This is the inner side wall of a cart's box girder, beside the battery; 120 a year. Positions are (along the cart from mid-length, height above the floor), in mm. It runs from a cross beam's wall at -790 to an end rail at 1510, under a deck at 442. The girder's 25 mm top plate starts at 417; its bottom plate's upper face is at 117 and ends at 960. From 1100 to 1400 a bearing pad, top at 290, pushes up with as much as 28 kN. Two lifting bars, 25 thick and 80 high, slide through at -747 and 632, undersides at 266. On its side toward mid-length, each is guided by a bracket outside the girder, with 1 mm of play. Under a sling they tilt and press down with 17 kN each. A 32 mm tube crosses at (-650, 200) and a brake wire at (720, 280). Battery gas must escape between -460 and 460, as high as possible, through at least 180 cm².

One flat plate can carry the wheel load, guide the bars and let the gas out, so I plasma cut it from 25 mm S235 with all its openings but the tube's hole, which is drilled. It is 2,300 mm long and 325 high.

Beyond 960 the lower edge slopes up to 290 and lands on the bearing pad. The tail left is 152 mm high. Its root at 1060 sees 28 x 190 = 5.3 kN m, or 55 MPa.

The bars' slots are 31 x 83 mm. The flank away from mid-length guides a bar with 1 mm of play, opposite its bracket. The spare 3 mm of height lets a bar tilt until it bears, and round reliefs in the corners clear its edges. They leave 21 mm of the floor under a bar. On 21 x 25 mm, 17 kN presses with 32 MPa.

Three slots of 200 x 35 end at 410, just below the top plate, where light gas collects. They give 202 cm². The tube's hole is 32.5 mm and the wire's 32 mm. The tube has only 0.5 mm of play, which the taper of a plasma cut through 25 mm would use up, so its hole is drilled.

The part in CadQuery (millimetres):

```python
"""Girder web. The inner web, with the battery bay's air slots just under the girder's top."""

import cadquery as cq

SIDES = (-1, 1)
DECK_L = 3200
DECK_H = 450
DECK_T = 8
UNDER = DECK_H - DECK_T
BAND = 80
BAND_INSET = 10
LEDGE_W = BAND + BAND_INSET
BAND_Y = DECK_L / 2 - LEDGE_W
LIFT_YS = (-747, 632)
AXLE_Y = 1250
WHEEL_D = 300
AXLE_Z = WHEEL_D / 2
PLATE, PAD_T = 25, 30
MAIN_W = 150
MAIN_H = 350
MAIN_Y = -865
MAIN_BACK = MAIN_Y + MAIN_W / 2
GIRDER_LOW = UNDER - MAIN_H + PLATE
GIRDER_END = 960
GIRDER_RISE = 100
EYE_LOW = 266
EYE_H = 80
EYE_SLOT, EYE_SLOT_RELIEF, EYE_LIFT, EYE_PLAY = (31, EYE_H + 3), 10, 0.2, 1
AIR_SLOT, AIR_SLOT_YS, AIR_SLOT_TOP = (200, 35), (-300, 0, 300), 410
CONDUIT_HOLE = 32.5
MAINS_Y = -650
MAINS_Z = 200
HOUSING_H = 110
PAD_Z = AXLE_Z + HOUSING_H
REDUCER_NECK = 185
MOTOR_L = 300
MOTOR_Y = AXLE_Y - REDUCER_NECK
LEVER_AT = 45
LEVER_R = 130
RELEASE_HOLE = 32
RELEASE_Y, RELEASE_Z = MOTOR_Y - MOTOR_L - LEVER_AT, AXLE_Z + LEVER_R


def web_outline():
    """x runs along the cart, y up. The tail is cut back over the drive wheel's housing; the lifting eyes slide in the two slots."""
    tail, aside = PAD_Z + PAD_T, EYE_PLAY + (PLATE - EYE_SLOT[0]) / 2
    points = [(MAIN_BACK, GIRDER_LOW), (GIRDER_END, GIRDER_LOW), (GIRDER_END + GIRDER_RISE, tail), (BAND_Y, tail),
              (BAND_Y, UNDER), (MAIN_BACK, UNDER)]
    eyes = [(y + e * aside, EYE_LOW - EYE_LIFT + EYE_SLOT[1] / 2) for e, y in zip(SIDES, LIFT_YS)]
    corners = [(x + i * EYE_SLOT[0] / 2, y + j * EYE_SLOT[1] / 2) for x, y in eyes for i in SIDES for j in SIDES]
    return (
        cq.Sketch()
        .polygon(points + points[:1])
        .push([(MAINS_Y, MAINS_Z)])
        .circle(CONDUIT_HOLE / 2, mode="s")
        .reset()
        .push([(RELEASE_Y, RELEASE_Z)])
        .circle(RELEASE_HOLE / 2, mode="s")
        .reset()
        .push(eyes)
        .rect(*EYE_SLOT, mode="s")
        .reset()
        .push(corners)  # round corners, clear of the bar's edges
        .circle(EYE_SLOT_RELIEF / 2, mode="s")
        .reset()
    )


result = (
    cq.Workplane("XY")
    .placeSketch(web_outline())
    .extrude(PLATE)
    .pushPoints([(y, AIR_SLOT_TOP - AIR_SLOT[1] / 2) for y in AIR_SLOT_YS])
    .slot2D(*AIR_SLOT)
    .cutThruAll()
)
```
